In a drone's nose, eight motor fuses are screwed from below to a live copper bar 15.9 mm wide and 9.5 mm high, at 21.75, 35.25, 63.75 and 77.25 mm either side of the middle. This part carries their far ends, 30 mm behind the bar's centre line and level with its underside, where each fuse tab, 11 mm wide, meets a cable lug under an M5 screw and passes 89 A steadily and 200 A for seconds. The battery packs' cable lugs, 13 mm wide, at 7.5 and 49.5 mm either side of the middle, and two feed fuses, 7 mm thick, at 90 mm, are screwed to the bar's underside too and run back beneath this part, close under the level of that underside. It is held between two insulating plates 192 mm apart with pockets 7 mm deep, must keep the opposite pole's lugs, which hang over the bar, from touching it, must not feed a fire, and 100 are needed a year.

The rail has to insulate and must not burn on, so I take flame-retardant PA6. A hundred a year do not pay for a mould. It is milled from plate: the top is faced and all else is cut from below.

Plastic creeps under a screw, and a loose joint at 200 A gets hot. Each station therefore has a 6.4 mm hole for a brass M5 insert, with an 8 mm seat that brings the insert's head flush. Tab and lug are clamped on brass, and the nylon only holds it in place.

Ribs 1.3 mm wide and 3 mm deep stand between the stations, so no lug can turn against its neighbour. Six more pockets of the same depth let the packs' lugs and the feed fuses pass. On top, a lip 2.7 mm thick reaches forward over the copper bar's full width and 1 mm past it, as a roof under the other pole's lugs. The rail is 203 mm long, which leaves 3 mm to spare between the floors of the two pockets and keeps at least 4 mm of it in either. A rail that filled them with 0.5 mm to spare would be too long: from dry to ordinary damp air PA6 grows by about 0.6%, here 1.2 mm, and the rail would bow or force the plates apart.

The model, in build123d:

```python
"""Fuse rail. Carries the fuses' far ends between ribs; its lip roofs the plus bar against the minus lugs.
Tab and lug are clamped on the flush head of an insert, so that no contact pressure goes through the nylon.
The copper bar's centre line lies at y = -75 and its underside at z = -8; y points to the rear, z up."""

from typing import NamedTuple
from build123d import *

CHEEK_X = 96
BUS_W, BUS_T, BUS_SEAT = 15.875, 9.525, 7
PLUS_AT = (-75, -8)
BUS_WAYS = [(6, 15), (5, 13.5), (5, 13.5)] * 2 + [(4, 12)]  # screw and width, from the middle outward: twice a pack and an arm's two motors, then a feed
FUSE_SPAN = 30
RAIL_W, RAIL_LIP, RAIL_RIB = 14, 3, (1.3, 3)
PITCH = {3: 0.5, 4: 0.7, 5: 0.8, 6: 1, 8: 1.25, 10: 1.5, 12: 1.75}
INSERT = {4: (5, 6), 5: (6.4, 9.5)}
INSERT_HEAD = {5: (7.9, 1.1)}  # across, high
UP = (0, 0, 1)
STANDING = (Align.CENTER, Align.CENTER, Align.MIN)
HANGING = (Align.CENTER, Align.CENTER, Align.MAX)
SIDES = (-1, 1)


def both_sides(half):
    """A closed outline from its half at +x."""
    return [*half, *((-x, *rest) for x, *rest in reversed(half))]


class Bore(NamedTuple):
    """A hole from its mouth along a way. kind: drill, ream, tap (through) or blind tap. lead: a chamfer at both ends. sink: one at the mouth."""
    at: tuple
    way: tuple
    d: float
    depth: float
    kind: str = "drill"
    lead: float = 0
    sink: float = 0


def bores(table):
    """Cuts the holes; a blind tapped one is drilled three pitches deeper than its thread."""
    for hole in table:
        with Locations(Plane(hole.at, z_dir=hole.way)):
            Cylinder(hole.d / 2, hole.depth, align=STANDING, mode=Mode.SUBTRACT)
            if chamfered := hole.lead or hole.sink:
                Cone(hole.d / 2 + chamfered, hole.d / 2, chamfered, align=STANDING, mode=Mode.SUBTRACT)
            if hole.lead:
                with Locations((0, 0, hole.depth)):
                    Cone(hole.d / 2, hole.d / 2 + hole.lead, hole.lead, align=HANGING, mode=Mode.SUBTRACT)
            if hole.kind == "blind tap":
                Cylinder(round(hole.d - PITCH[hole.d], 1) / 2, hole.depth + 3 * PITCH[hole.d], align=STANDING, mode=Mode.SUBTRACT)


def outline(points, radius=0, plane=Plane.XY):
    """A polygon, its corners rounded; a point may name a radius of its own as a third value."""
    radii = [p[2] if len(p) > 2 else radius for p in points]
    with BuildSketch() as shape:
        with BuildLine():
            Polyline([p[:2] for p in points], close=True)
        make_face()
        for r in sorted(set(radii) - {0}):
            corners = [Vector(*p[:2]) for p, own in zip(points, radii) if own == r]
            fillet([v for v in shape.vertices() if any((Vector(v) - c).length < 1e-6 for c in corners)], r)
    face = shape.sketch.face()
    return plane * (face if face.normal_at().Z > 0 else -face)


RAIL_Y, RAIL_LOW, RAIL_TOP = PLUS_AT[0] + FUSE_SPAN, PLUS_AT[1] - RAIL_RIB[1], PLUS_AT[1] + BUS_T + RAIL_LIP
WAYS_X = [sum(wide for _, wide in BUS_WAYS[:k + 1]) - BUS_WAYS[k][1] / 2 for k in range(len(BUS_WAYS))]
WAYS = [(s * x, screw, wide) for x, (screw, wide) in zip(WAYS_X, BUS_WAYS) for s in SIDES]
MOTOR_WAYS = [x for x, screw, _ in WAYS if screw == 5]
RAIL_L = 2 * (CHEEK_X + BUS_SEAT) - 3  # room in the pockets, as PA6 grows by 1.2 in damp air
RAIL_HOLES = [Bore((x, RAIL_Y, PLUS_AT[1]), UP, INSERT[5][0], INSERT[5][1] + 1) for x in MOTOR_WAYS]
RAIL_SEATS = [Bore(hole.at, UP, INSERT_HEAD[5][0] + 0.1, INSERT_HEAD[5][1]) for hole in RAIL_HOLES]

front, back, lip = RAIL_Y - RAIL_W / 2, RAIL_Y + RAIL_W / 2, CHEEK_X - 5
plan = both_sides([(RAIL_L / 2, back), (RAIL_L / 2, front), (lip, front, 4.8), (lip, PLUS_AT[0] - BUS_W / 2 - 1)])
with BuildPart() as rail:
    extrude(outline(plan, plane=Plane.XY.offset(RAIL_TOP)), RAIL_LOW - RAIL_TOP)
    with Locations((0, front, RAIL_TOP - RAIL_LIP + 0.3)):
        Box(RAIL_L, 2 * FUSE_SPAN, RAIL_TOP - RAIL_LOW, align=(Align.CENTER, Align.MAX, Align.MAX), mode=Mode.SUBTRACT)
    for x, _, wide in WAYS:
        with Locations((x, RAIL_Y, PLUS_AT[1])):
            Box(wide - RAIL_RIB[0], RAIL_W, RAIL_RIB[1], align=HANGING, mode=Mode.SUBTRACT)
    bores(RAIL_SEATS + RAIL_HOLES)

result = rail.part
```
